- Trim that closes a prosthetic hand between the palm cover and the four knuckles, on the palm's side. A matching half covers the back, and they meet at y = -3.5.
- Datum: centre of the wrist face. x to the fingers, y out of the palm, z toward the thumb.
- Palm cover: 1.5 mm thick. Its front edge is an arc of 150 mm radius about x = -73, z = 8, and the trim continues its surface.
- Knuckles: fixed blocks, 12.4 mm wide, whose palm-side faces lie at y = 3.5. Their centre lines fan out from x = -199, z = 9, at 2.5, -1, -4.5 and -8 degrees.
- It must come away with the palm cover when the hand is opened.
- Handling loads only. A glossy, visible part.
- 250 a year.

To come away with the palm cover, the trim must let go of the knuckles in one direction. So its four windows are notches, open toward the other half. Each is 12.8 mm wide, 0.2 mm clear of the block on each side, and ends at y = 3.7. Bars of about 4 mm remain between them. The front, which holds the notches and the bars, is 1 mm thick.

The trim is a shallow strip, only about 7 mm long in the middle, with a 1.5 mm wall. That gives little area for glue. A lip 0.9 mm thick therefore reaches 2 mm back under the palm cover, from z = -26 to z = 17, with 0.1 mm between them. It carries the bond and lines up the two surfaces.

The four notches point in four directions, and the outside is curved both ways. Sintered PA12 makes that without a tool. Tumbling and gloss lacquer then give the finish, which is easier on a separate piece than masked on a matt cover.

CAD program (CadQuery, mm):

```python
"""Palm surround."""

import math
import cadquery as cq

FAN_CENTRE, KNUCKLE_Y = (-199, 9), -7
FINGERS = {"index": (2.5, 296), "middle": (-1, 295), "ring": (-4.5, 294), "little": (-8, 292.5)}
KNUCKLE_BACK = -23.2
KNUCKLE_TOP = -12
KNUCKLE_FOOT = 10.5
KNUCKLE_HALF = 6.2
PALM_ROWS = [(3, -24.8, 24.8, -24.8, 24.8, 2, 2, 0, 0), (6, -24.8, 25.1, -25.6, 26.4, 2.05, 2.05, 0, 0), (10, -24.4, 25.6, -28, 29.6, 2.25, 2.2, -0.5, 0),
             (16, -24, 26, -32.5, 33, 2.7, 2.3, -2, 0), (25, -23.8, 26, -35.6, 35, 3.2, 2.4, -3, 0), (42, -24, 26, -38, 36, 3.5, 2.3, -4, 1),
             (56, -24, 22.5, -39.5, 35.6, 3.6, 2.4, -5, 3), (66, -23.6, 18.5, -40, 34.4, 3.7, 3, -5.5, 4.8), (74, -22.8, 14.2, -40, 32.6, 3.7, 3.7, -6, 5.5),
             (78.5, -22, 12.4, -39.6, 31.2, 3.8, 4.3, -6, 5.5), (81.5, -20.6, 11.3, -39, 29.8, 3.9, 4.8, -6, 5.5), (83.6, -17, 10.2, -38, 28.4, 4, 5.5, -6, 5.5)]
COVER_WALL = 1.5
SEAM_GAP = 0.1
BAND_CENTRE, BAND_RADIUS, BAND_SEAM, BAND_LAP, BAND_LIP = (-73, 8), 150, -3.5, 2, (-27, 18)


def polar(radius, angle, about=(0, 0)):
    return about[0] + radius * math.cos(math.radians(angle)), about[1] + radius * math.sin(math.radians(angle))


def block(z0, z1, y0=-30, y1=30):
    return cq.Workplane().box(40, y1 - y0, z1 - z0, centered=False).translate((60, y0, z0))


def smooth(rows, steps, count):
    """Rows at even steps, on curves that pass through the given rows and never overshoot them."""
    rates = [[(v - u) / h for u, v in zip(a, b)] for a, b, h in zip(rows, rows[1:], steps)]
    slopes = [rates[0], *([2 * p * q / (p + q) if p * q > 0 else 0 for p, q in zip(a, b)] for a, b in zip(rates, rates[1:])), rates[-1]]
    out = []
    for i in range(count):
        s, k = i * sum(steps) / (count - 1), 0
        while k < len(steps) - 1 and s > steps[k]:
            s, k = s - steps[k], k + 1
        t, h = s / steps[k], steps[k]
        out.append([(1 + 2 * t) * (1 - t) ** 2 * a + t * (1 - t) ** 2 * h * p + t * t * (3 - 2 * t) * b + t * t * (t - 1) * h * q
                    for a, b, p, q in zip(rows[k], rows[k + 1], slopes[k], slopes[k + 1])])
    return out


def girth(x, y0, y1, z0, z1, back, front, mid, lean=0, count=24):
    """Points round a section across x; its fullness toward y0 and y1 is 2 for an ellipse and 6 for nearly a rectangle."""
    points = []
    for k in range(count):
        c, s = polar(1, 360 * k / count)
        n, high = (front, y1 - mid) if c > 0 else (back, mid - y0)
        reach = (abs(c) ** n + abs(s) ** n) ** (-1 / n)
        z = (z0 + z1) / 2 + (z1 - z0) / 2 * reach * s
        points.append(cq.Vector(x + z * math.tan(math.radians(lean)), mid + high * reach * c, z))
    return points


def closed_curve(points):
    edge = cq.Edge.makeSpline(points, periodic=True, parameters=[float(i) for i in range(len(points) + 1)])
    return cq.Wire.assembleEdges([edge])


def lofted(rings):
    return cq.Workplane(obj=cq.Solid.makeLoft([closed_curve(ring) for ring in rings]))


def sculpted(rows, inset=0, ends=(0, 0), count=20, points=24):
    """A smooth solid along x through rows as for girth(); inset shrinks it by a wall, and ends moves its end faces."""
    laid = []
    for k, row in enumerate(rows):
        a, b = rows[max(k - 1, 0)], rows[min(k + 1, len(rows) - 1)]
        sides = [row[i] + inset * min(math.hypot(1, (b[i] - a[i]) / (b[0] - a[0])), 1.3) * (1 if i % 2 else -1) for i in range(1, 5)]
        laid.append([row[0] + ends[0] * (k == 0) + ends[1] * (k == len(rows) - 1), *sides, *row[5:]])
    steps = [math.hypot(b[0] - a[0], max(abs(v - u) for u, v in zip(a[1:5], b[1:5]))) for a, b in zip(laid, laid[1:])]
    return lofted([girth(*row, count=points) for row in smooth(laid, steps, count)])


def palm_skin(inset=0):
    return sculpted(PALM_ROWS, inset, (-0.5, -1) if inset > 0 else (0, 0), count=30, points=32)


def behind_band(more=0):
    return cq.Workplane("XZ", origin=(0, -30, 0)).center(*BAND_CENTRE).circle(BAND_RADIUS + more).extrude(-60)


def knuckle_band():
    """The glossy surround of the knuckles, with a lip that lies under the covers."""
    room = palm_skin(COVER_WALL).cut(behind_band(BAND_LAP).intersect(block(*BAND_LIP)))
    lip = palm_skin(COVER_WALL + SEAM_GAP).intersect(
        behind_band(1).cut(behind_band(-BAND_LAP)).intersect(block(BAND_LIP[0] + 1, BAND_LIP[1] - 1))
    )
    throat = palm_skin(COVER_WALL + 1).intersect(behind_band(BAND_LAP + 0.5))
    band = palm_skin().cut(behind_band()).cut(room).union(lip).cut(throat)

    half = KNUCKLE_HALF + 0.2
    window = (
        cq.Workplane()
        .box(-KNUCKLE_BACK, KNUCKLE_FOOT + 0.2 - KNUCKLE_TOP, 2 * half, centered=(False, False, True))
        .translate((0, KNUCKLE_TOP, 0))
    )
    for fan, reach in FINGERS.values():
        x, z = polar(reach + KNUCKLE_BACK, fan, FAN_CENTRE)
        band = band.cut(window.rotate((0, 0, 0), (0, 1, 0), -fan).translate((x, KNUCKLE_Y, z)))
    return band


result = knuckle_band().cut(block(-50, 50, -30, BAND_SEAM + SEAM_GAP))
```
